Live copper bars in a gas-insulated switchgear tank are stacked on tie rods. This spacer holds the first and the last bar of each stack away from the earthed steel.

- 20 in a unit, 6000 a year.
- Slides over a glass-fibre tie rod Ø12.
- Distance from the earthed support to the bar: 65 mm, face to face.
- The support is either a round boss whose end face is Ø24, or a flat plate with a 13 mm hole. The bar is flat, with a 12.5 mm hole; on four of the 20, a flat resin fin with a 15 mm hole takes its place.
- 12 kV network, 75 kV impulse, in SF6 at 0.3 bar gauge. At least 35 mm through gas and 55 mm along any surface.
- A short circuit of 50 kA peak pushes the bars apart, with up to 1.4 kN along the rod, on top of the nuts' clamping.
- Load-break arcs nearby leave some dust. Nobody can clean it in 30 years.

As the length is set at 65 mm, both electrical distances are met by a plain sleeve. The shortest surface path is the bore, also 65 mm, against the 55 asked for. Outside, where the arcs' dust settles, I add two sheds of Ø40. They lengthen that path to about 82 mm, as a margin.

The body is Ø28. Its bore tapers from 13.6 mm at one end to 12.5 mm at the other, where it slides over the rod with 0.5 mm of play. The smallest bearing face is on the boss, between Ø24 and the bore: 307 mm² when the wide end lies there. The short circuit's 1.4 kN puts 4.6 MPa on it, little for epoxy in compression.

It is cast in alumina-filled epoxy by pressure gelation, in a mould that parts along the axis, with a core for the bore. The usual silica filler is ruled out: with a trace of moisture, arced SF6 forms hydrofluoric acid, which etches silica and leaves the surface conducting. The same acid etches the tie rod's glass fibre, and the rod spans the same 65 mm inside a bore that is open to the gas. So the rod must be sealed between its threads with unfilled epoxy varnish. A coat of 0.1 mm still leaves 0.3 mm of play at the bore's narrow end. The sheds taper from 8 mm at the root to 4 mm at the rim, so they leave the mould freely. At 6000 a year the mould pays, and sheds need no machining.

The bore's taper is there for the core. The resin shrinks onto it, and a straight core 65 mm long would stick. At 0.5° a side it comes free with the first movement, and the bore opens by only 1.1 mm over its length. The sleeve can go on the rod either way round.

The model, in CadQuery:

```python
"""End insulator."""

import cadquery as cq

TANK_T = 3
TANK_Y = 240
BOSS_L = 28
PHASE_Y = (340, 480, 620)
BAR_T = 8
TIE_HOLE = 12.5
WIDE_HOLE = 13.6  # the bore's other end: 0.5 degrees a side, so that the core draws
BOSS_Y = TANK_Y + TANK_T + BOSS_L

length = PHASE_Y[0] - BAR_T / 2 - BOSS_Y
sheds = 2

profile = [(TIE_HOLE / 2, 0), (14, 0)]
for k in range(sheds):
    z = length * (k + 1) / (sheds + 1)
    profile += [(14, z - 4), (20, z - 2), (20, z + 2), (14, z + 4)]
profile += [(14, length), (WIDE_HOLE / 2, length)]

sleeve = (
    cq.Workplane("XZ")
    .polyline(profile)
    .close()
    .revolve(360, (0, 0, 0), (0, 1, 0))
)

result = sleeve
```
